Belt rollers on a drone turn on pairs of 6203 ball bearings (17 × 40 × 12 mm) over a fixed 17 mm axle. A distance piece is needed in two places:

- between the two inner rings, in every one of the three rollers. The outer rings sit against shoulders 27 mm apart, and the roller's bore between them is 34 mm;
- above the upper bearing of two of the rollers, where the gap to a fixed steel plate is also 27 mm. The screw passes through a 9 mm wide slot in this plate, along which the roller is set; the slot runs right across the end of the piece.

An M8 screw clamps the stack with about 15 kN. The piece may touch only the inner rings, whose faces reach to 24 mm diameter, and must slide over the axle by hand. It doesn't turn. One design for both places, 100 a year.

Both gaps are 27 mm, so one plain sleeve serves everywhere. Its length is what matters: shorter than the distance between the outer rings' shoulders, it would let the screw load the bearings against each other. With general tolerances of ±0.2 mm on both parts it could come out 0.4 mm too short. The clamp shortens it by another 0.03 mm. So the sleeve is 27.05 mm long, and its drawing limits it to 27.03 to 27.07 mm. Before any rollers are made, their designer must limit the distance between the shoulders to 26.96 to 27.00 mm. Even the shortest sleeve, once clamped, then still spans the widest shoulders.

Where a second sleeve stands under the plate, the two make the stack up to 0.14 mm too long for its place. The plate is a strip of 32 × 3 mm, held 105 mm away at one end, and springs that far under 6 N, so the stack still goes in by hand.

The outside is 23 mm, just inside the 24 mm face of the inner ring, so it clears the seals and the turning roller. The bore is 17.1 mm, which slides over the axle without rattling far off centre. At ±0.2 mm it could come out at 16.9 mm and not go on, so the drawing limits it to 17.05 to 17.15 mm.

With 0.5 mm chamfers on all edges, each end face still has 123 mm². The 15 kN clamp presses on it with 122 MPa where it meets a bearing. At the plate the slot leaves only 86 mm², and the pressure is 174 MPa. That is still under two thirds of the 276 MPa yield of 6061-T6, so steel isn't needed.

It is turned from hollow bar, which leaves little to bore out.

CAD program (CadQuery, mm):

```python
"""Idler spacer."""

import cadquery as cq

SLIP = 0.1
B6203 = (17, 40, 12)
EDGE = 0.5
IDLER_HEIGHT = 57

IDLER_INSET = 3
IDLER_COLLAR = 23
IDLER_SPACER = IDLER_HEIGHT - 2 * IDLER_INSET - 2 * B6203[2]  # one between the bearings, one above them
SPACER_EXCESS = 0.05                            # over the gap, as the clamp shortens the piece by 0.03
SPACER_LENGTH = IDLER_SPACER + SPACER_EXCESS
# Limits on the drawing: length 27.03 to 27.07, bore 17.05 to 17.15

result = (
    cq.Workplane("XY")
    .circle(IDLER_COLLAR / 2)
    .circle((B6203[0] + SLIP) / 2)
    .extrude(SPACER_LENGTH)
    .faces("<Z or >Z")
    .edges()
    .chamfer(EDGE)
)
```
